When our sprayer drone is folded for the van, two arms lie along each side of it, one above the other. Design the piece that holds both on the side beam, and lets go when someone pulls by hand.

Take the datum on the beam's vertical outer face, halfway between the arms in height. The arms' centres lie 92 mm outboard, 38 mm above and 38 mm below. There each arm wears a rubber collar, 56.6 mm in diameter and 46 mm long. The arms swing in level, from outboard. The beam's face is 60 mm high, its middle 7 mm below the datum; the beam rises 9° toward the front, while the arms lie level. It is hollow and can be reached from inside.

Each arm weighs 5 to 6 kg and hangs on its own hinge, so you only stop it from swinging on farm tracks. You hold it 251 mm from that hinge, but most of its weight is at the motor, 767 mm out: a sideways jolt of 1 g pulls on the jaw with over twice the arm's weight. The piece also carries a rod antenna of 14 g, pointing down, on an M4 stud 8 mm long. Sun, rain and spray. 4,000 a year, the same for left and right.

Two round jaws open outboard, one at each arm's height. Each mouth is about 1 mm narrower than the 56.6 mm collar, so the rubber and the lips give as the arm snaps in. The holding force on rough tracks is to be tested.

The lips must flex many times and stand outdoors, and the shape has two jaws, a foot and an antenna seat in one. That suits a moulding in glass-filled nylon. The jaws' walls are about 4 mm thick. Between them and the beam runs a 3 mm web with 3.2 mm edges and two ribs, which is stiff without thick lumps that would sink.

The clip is 40 mm wide and symmetric fore and aft, so turned round it fits the other side. Its back is flat on the beam, with two M4 threads 30 mm apart for screws from inside the beam. They stand plumb, one above the other, so the beam's holes must too, whatever its slope. Under the lower jaw, a 9 mm boss with an M4 thread takes the antenna.

The model, in FreeCAD:

```python
"""Arm clip."""

import math
import FreeCAD as App
import Part
from FreeCAD import Vector

PIVOT_Y = 272
LEVEL = {1: 552, -1: 476}  # front and rear arms: folded, one lies over the other
ARM_OFFSET = 20  # tube axis beside its fold axis
COLLAR_D = 56.6
BEAM_Y = 200
BEAM_Z = 507
CLIP_HALF, CLIP_BOLTS = 20, (-15, 15)
CLIP_Z = sum(LEVEL.values()) / 2
CLIP_JAW = (PIVOT_Y + ARM_OFFSET - BEAM_Y, LEVEL[1] - CLIP_Z)
PITCH = {4: 0.7}


def tan(degrees):
    return math.tan(math.radians(degrees))


def rect(x0, x1, y0, y1):
    return [(x0, y0), (x1, y0), (x1, y1), (x0, y1)]


def outline(points, x, inset=0):
    """A wire at x through corners (y, z) or (y, z, radius), drawn in by inset."""
    if sum(a[0] * b[1] - b[0] * a[1] for a, b in zip(points, [*points[1:], points[0]])) < 0:
        points = points[::-1]
    corners, edges, ends = [Vector(x, p[0], p[1]) for p in points], [], []
    for k, point in enumerate(corners):
        come = (point - corners[k - 1]).normalize()
        go = (corners[(k + 1) % len(corners)] - point).normalize()
        turn = math.atan2(come.cross(go).x, come.dot(go))
        side = Vector(1, 0, 0).cross(come + go).normalize()
        corner = point + side * (inset / math.cos(turn / 2))
        r = points[k][2] - math.copysign(1, turn) * inset if len(points[k]) > 2 else 0
        reach = r * abs(math.tan(turn / 2))
        middle = corner + side * math.copysign(r * (1 / math.cos(turn / 2) - 1), turn)
        ends.append((corner - come * reach, middle, corner + go * reach))
    for (_, _, last), (first, middle, second) in zip([ends[-1], *ends], ends):
        edges.append(Part.LineSegment(last, first).toShape())
        if (second - first).Length > 1e-5:
            edges.append(Part.Arc(first, middle, second).toShape())
    return Part.Wire(edges)


def prism(points, start, end, draft, inset=0):
    """An outline extruded along x from start to end; draft narrows it toward the end."""
    narrowed = inset + abs(end - start) * tan(draft)
    return Part.makeLoft([outline(points, start, inset), outline(points, end, narrowed)], True, True)


def cone(y, z, d, end, draft):
    """A drafted round along x, from 0 to end."""
    shape = Part.makeCone(d / 2, d / 2 - end * tan(draft), end)
    shape.Placement = App.Placement(Vector(0, y, z), App.Rotation(Vector(1, 1, 1), 120))
    return shape


def tapped(at, along, size, depth):
    """A tapped hole: the drilled core with its point, and the thread."""
    r, bottom, lead = (size - PITCH[size]) / 2, depth + 3 * PITCH[size], -1.5
    core = Part.makeCylinder(r, bottom - lead, Vector(0, 0, lead))
    point = Part.makeCone(r, 0, r / tan(59), Vector(0, 0, bottom))
    thread = Part.makeCylinder(size / 2, depth - lead, Vector(0, 0, lead))
    tool = core.fuse([point, thread])
    tool.Placement = App.Placement(at, App.Rotation(Vector(0, 0, 1), along))
    return tool


UP = Vector(0, 0, 1)
LEFT = Vector(0, 1, 0)
CLIP_BOTTOM, CLIP_SEATS = -78, [(0, BEAM_Z - CLIP_Z + z) for z in CLIP_BOLTS]
CLIP_LIP, ANTENNA_SEAT, ANTENNA_STUD = CLIP_JAW[1] + COLLAR_D / 2 + 4, 5, 8
CLIP_HOLES = [
    *(tapped(Vector(x, 0, z), LEFT, 4, 12) for x, z in CLIP_SEATS),
    tapped(Vector(0, CLIP_JAW[0], -CLIP_LIP - ANTENNA_SEAT), UP, 4, ANTENNA_STUD + 3),
]


def antenna_core():
    height = ANTENNA_SEAT + 2.5
    return Part.makeCone(3.1 / 2, 3.1 / 2 - height * tan(0.6), height, Vector(0, CLIP_JAW[0], -CLIP_LIP - ANTENNA_SEAT), UP)


def clip_moulding():
    """Two jaws that snap over the collars of the folded arms."""
    y, z = CLIP_JAW
    end = CLIP_HALF
    jaws, grip = [(y, z), (y, -z)], COLLAR_D / 2 - 0.6
    shape = [
        (-0.6, CLIP_BOTTOM), (24, CLIP_BOTTOM, 6), (34, -52, 10), (y - 14, -52), (y + 12, -30),
        (y + 12, 30), (y - 12 - 2 + 2, 60), (42, 64, 14), (24, 34, 10), (-0.6, 24),
    ]
    rings = [cone(*jaw, COLLAR_D + 8, end, 0.6).common(prism(rect(0, y + 11, -90, 90), 0, end, 0.6)) for jaw in jaws]
    lips = [
        prism(rect(y - 2, y + 12.2, h + s * (grip - 2), h + s * (grip + 4.8)), 0, end, 0.6)
        for h in (z, -z) for s in (1, -1)
    ]
    ribs = [prism(rect(-5, 75, h - 1.4, h + 1.4), 0, end * 1.1, 1) for h in (-38, 14)]
    pocket = prism(shape, end, 1.5, 1, 3.2).cut(ribs)
    half = prism(shape, 0, end, 1).cut(pocket).fuse(rings + lips)
    mouths = [
        prism([
            (y, h - grip + 0.5), (y + 6, h - grip, 0.21), (y + 14, h - grip - 1.5),
            (y + 14, h + grip + 1.5), (y + 6, h + grip, 0.21), (y, h + grip - 0.5),
        ], end, 0, 0.6, -0.2)
        for h in (z, -z)
    ]
    half = half.cut([cone(*jaw, COLLAR_D, end, -0.6) for jaw in jaws] + mouths)
    clip = half.fuse(half.mirror(Vector(0, 0, 0), Vector(1, 0, 0))).removeSplitter()

    # seat for the antenna
    clip = clip.fuse(Part.makeCylinder(4.5, ANTENNA_SEAT + 1, Vector(0, y, -CLIP_LIP - ANTENNA_SEAT)))
    clip = clip.cut(antenna_core())
    clip = clip.cut(Part.makeBox(60, 5, 180, Vector(-30, -5, -90)))  # flat seat on the beam
    clip = clip.fuse([Part.makeCylinder(4.5, 17, Vector(x, 1, h), LEFT) for x, h in CLIP_SEATS])
    clip = clip.cut([Part.makeCone(3.1 / 2, 3.1 / 2 - 15 * tan(0.6), 15, Vector(x, 0, h), LEFT) for x, h in CLIP_SEATS])
    return clip.removeSplitter()


blank = clip_moulding()
holes = CLIP_HOLES

result = blank.cut(holes).removeSplitter()
Part.show(result)
```
